Job: the moving piece of a solenoid valve that opens for less than a millisecond at its smallest dose. It must carry a ruby ball of 1.5 mm that closes a 0.8 mm hole.

z = 0 is the underside of the valve's holder. The seat's flat face is at z = -5.5, and the shut ball's centre at z = -4.87. The piece slides in a 3 mm bore. A fixed magnet pole ends at z = 7.2 and must stop it after 0.2 mm of lift. A coil surrounds the bore above z = 1.5.

The closing spring is 1.8 mm outside, 5.2 mm long when fitted, and pushes from the pole with about 0.6 N. Liquid enters through a 1 mm hole in the pole and has to get past or through this piece to the ball with little resistance; the nozzle below has only a 0.1 mm orifice.

Liquids are water, reagents and 70 % ethanol. Eight per instrument make 4,000 a year.

It has to be magnetic, light and resistant to rust, so I turn it from ferritic stainless 430 and hollow it out.

The guided part is 2.92 mm across, which leaves 0.04 mm all round, and ends at z = 7 for the 0.2 mm stroke. A 2 mm pocket down to z = 2 holds the spring at its 5.2 mm.

From there a 1 mm bore leads on, and a 0.8 mm cross hole lets the liquid out on both sides. The nose is only 2.4 mm across, so the liquid runs down to the seat through a 0.3 mm gap. The cross hole's two mouths have 1 mm² together, more than 100 times the orifice.

The ball sits in a 1.5 mm pocket against a solid web, which takes the closing blow. The thin rim around it is staked over the ball, so no glue meets the reagent. The ball stands 0.3 mm proud of the nose.

CAD program (FreeCAD, mm):

```python
"""Plunger."""

import FreeCAD as App
import Part
from FreeCAD import Vector

X = Vector(1, 0, 0)
Z = Vector(0, 0, 1)
BORE = 3
SEAT_Z = -5.5
PLUNGER_Z = (-5.3, 7)
SPRING_SEAT = 2
BALL_D = 1.5
BALL_Z = SEAT_Z + 0.63


def turned(*profile):
    """A round piece from its (radius, z) outline."""
    points = [Vector(x, 0, z) for x, z in profile]
    face = Part.Face(Part.makePolygon(points + points[:1]))
    return face.revolve(Vector(0, 0, 0), Z, 360)


staked = True

(low, high), r, ball, rim = PLUNGER_Z, BORE / 2 - 0.04, BALL_D / 2, 0.12 * staked
plunger = turned((0, BALL_Z + ball), (ball, BALL_Z + ball), (ball, low + 0.3), (ball - rim, low), (1.1 - rim / 2, low), (1.2, low + 0.3), (1.2, low + 4), (r, low + 4.5),
                 (r, high), (1, high), (1, SPRING_SEAT), (0.5, SPRING_SEAT), (0.5, low + 2), (0, low + 2))
plunger = plunger.cut(Part.makeCylinder(0.8 / 2, 3, Vector(-1.5, 0, low + 2.8), X))

result = plunger
Part.show(result)
```
